At each corner of a wheeled steel furnace stand, a part must tie the two inner edges of a castor pad to the rims of the shelf above, so that the pad can't tilt when the wheel swivels inward. The pad is 90 mm square and 8 mm thick, with four threaded M6 holes right through it for the castor's bolts, at least 14 mm in from its edges; measured from the outer corner of its top face, the shelf's 1.5 mm steel rims stand along both outer edges with their inner faces 3.5 mm in, the shelf's underside is 28.5 mm up, and screw ends reach 12 mm in, 24 mm from the corner and 15 mm up. The castor pushes up with as much as 600 N, at most 70 mm in from either outer edge, and 160 pieces are needed a year.

The shelf holds the pad along its outer edges only, and the 1.5 mm rims alone would have to take 600 N x 67 mm = 40 N m. A strip 20 mm high, folded once to a right angle, closes the other two sides. Pad, rims and strip then form a square box.

I cut it by laser from 2 mm DC01 and bend it on the brake. This mild steel welds to pad and rims, and 160 pieces a year wouldn't pay for a press tool.

Each leg is 84.5 mm long, from a rim's inner face to 88 mm from the pad's corner. That leaves a 2 mm ledge of pad outside the strip for a fillet weld. Above the strip, 8.5 mm stay open below the shelf, so the box isn't sealed. Upright, the strip would still hold washing liquid 20 mm deep, but this runs out through the pad's four threaded holes, so the stand must be washed and drained before the castors are bolted on. The strip's place near the pad's inner edges also keeps it well clear of the screw ends.

The model, in CadQuery:

```python
"""Pad web. It ties a castor pad's inner edges to the shelf's rims."""

import cadquery as cq

SHEET = 1.5
STOUT = 2
PAD = 90
PAD_WEB, PAD_WEB_H = PAD - 2, 20

# Sheet folded along a line, with an inside radius of one thickness.
web = (
    cq.Workplane("XY")
    .moveTo(PAD_WEB, STOUT + SHEET)
    .lineTo(PAD_WEB, PAD_WEB - 2 * STOUT)
    .tangentArcPoint((-2 * STOUT, 2 * STOUT))
    .lineTo(STOUT + SHEET, PAD_WEB)
    .lineTo(STOUT + SHEET, PAD_WEB - STOUT)
    .lineTo(PAD_WEB - 2 * STOUT, PAD_WEB - STOUT)
    .tangentArcPoint((STOUT, -STOUT))
    .lineTo(PAD_WEB - STOUT, STOUT + SHEET)
    .close()
    .extrude(PAD_WEB_H)
)

result = web
```
